A plastic container, 300 mm wide and up to 30 kg, is lowered into a drone's sheet-metal cage. Rails on the side walls must lead it in and keep it from sliding sideways. Heights are from the ground.

- Walls: 2 mm sheet, inner faces 316 mm apart. Each rail has three 4.5 mm holes in one upright line, at 311, 331 and 351 mm, for M4 x 8 screws from outside.
- The cage floor's flange reaches up to 299 mm; the wall ends at 503 mm.
- Windows on both sides leave a strip 23 mm wide for the rail.
- The container should have about 1 mm of play on each side.
- Sideways load: half the container's weight, 150 N, on two rails.
- Outdoors; 600 a year.

The container leaves 8 mm to each wall. With 1 mm of play the rail is 7 mm deep.

It rubs every time a box goes in, so I use acetal, which slides well and doesn't scrape a plastic box as a metal edge would. The profile is flat, so it is laser-cut from 8 mm plate and tapped through its edge. An M4 thread there leaves 2 mm on each side, and the M4 x 8 screws end 1 mm short of the rubbing face.

The rail runs from 302 to 368 mm, just clear of the floor's flange. Its top 16 mm slope back to a depth of 1.5 mm. A box that comes down 5 mm off its line is pushed into place by this ramp instead of landing on an edge. The start of the ramp is rounded.

Each rail takes 75 N sideways, straight into the wall behind it.

The model, in CadQuery:

```python
"""Side rail. Drawn flat: x from the wall inward, y the height above the ground."""

import cadquery as cq

SHEET = 2
BEAM_X = 175
BEAM_W = 30
BAY_X = BEAM_X - BEAM_W / 2
LOAD_BOX = (300, 200, 220)
LOAD_PLAY = 1
RAIL_T = 8
RAIL_Z = (302, 368)
RAIL_RAMP = 16
RAIL_SCREW_Z = [311, 331, 351]
SIDE_RAIL = BAY_X - SHEET - LOAD_BOX[0] / 2 - LOAD_PLAY

depth = SIDE_RAIL

low, high = RAIL_Z
rib = (
    cq.Workplane("XY")
    .polyline([(0, low), (depth, low), (depth, high - RAIL_RAMP), (1.5, high), (0, high)])
    .close()
    .extrude(RAIL_T / 2, both=True)
)
rib = rib.edges("|Z").edges(">X").edges("<Y").fillet(2)
rib = rib.edges("|Z").edges(">X").edges(">Y").fillet(6)

screws = (
    cq.Workplane("YZ")
    .pushPoints([(z, 0) for z in RAIL_SCREW_Z])
    .circle(4 / 2)  # M4
    .extrude(depth)
)

result = rib.cut(screws)
```
